A sliding carriage ends its stroke against this adjustable stop. It screws through an end plate 22.5 mm thick, tapped M8 x 1 except for the first 3.5 mm from the inner face, which is bored clear.

A soft tip, 6.5 mm across and 4 mm thick, sits on the stop's nose. Its working face stands 1 mm beyond the plate's inner face. Behind it the tip has a stem 3.6 mm across and 3 mm long, with a 3.9 mm barb, to be pressed into the stop. The stem bears on the floor of its hole.

From outside, the user turns the stop with a key to move it inward by at least 3 mm, then locks it with a thin nut 4 mm thick. It may stand out up to 12 mm. It takes 124 N of steady thrust and blows of 0.2 J, indoors. Quantity: 5,000 a year.

The length follows from both ends. With the tip 1 mm proud, the nose lies 3 mm inside the plate, which leaves 19.5 mm of bolt in it. Outside I add 4 mm for the nut, 3.8 mm of adjustment and a 0.7 mm chamfer. The total is 28 mm.

The bolt has no head, so it can be threaded M8 x 1 from end to end and screwed right through the nut. The nose has a 3.5 mm hole, 3 mm deep, which grips the tip's stem and barb. The other end has a 4 mm hexagon socket, 4 mm deep. Its corners leave about 1 mm to the thread's root.

Cold heading forms both recesses without chips, and the thread is rolled. I use 23MnB4, tempered to class 10.9, so that the small socket doesn't round out when the nut is locked. Nickel plating protects it indoors.

The part in FreeCAD (millimetres):

```python
"""Long stop bolt. z = 0 is the nose, 3 mm inside the plate's inner face; z runs outward to the socket."""

import math

import FreeCAD as App
import Part
from FreeCAD import Vector

STOP_PROUD = 1
THICK_T = 22.5
STOP_THREAD, STOP_OUT, STOP_CHAMFER = 8, 8.5, 0.7  # M8 x 1
STOP_SOCKET_AF, STOP_SOCKET_DEPTH = 4, 4
TIP_T = 4
TIP_HOLE_D = 3.5
TIP_HOLE_DEPTH = 3
LONG_STOP_L = STOP_OUT + THICK_T + STOP_PROUD - TIP_T
length = LONG_STOP_L

bolt = Part.makeCylinder(STOP_THREAD / 2, length)
bolt = bolt.makeChamfer(STOP_CHAMFER, [e for e in bolt.Edges if isinstance(e.Curve, Part.Circle)])
bolt = bolt.cut(Part.makeCylinder(TIP_HOLE_D / 2, TIP_HOLE_DEPTH))

corner_r = STOP_SOCKET_AF / 2 / math.cos(math.radians(30))
corners = [
    Vector(
        corner_r * math.cos(math.radians(60 * i)),
        corner_r * math.sin(math.radians(60 * i)),
        length - STOP_SOCKET_DEPTH,
    )
    for i in range(6)
]
hexagon = Part.Face(Part.makePolygon(corners + [corners[0]]))
bolt = bolt.cut(hexagon.extrude(Vector(0, 0, STOP_SOCKET_DEPTH)))

result = bolt
Part.show(result)
```
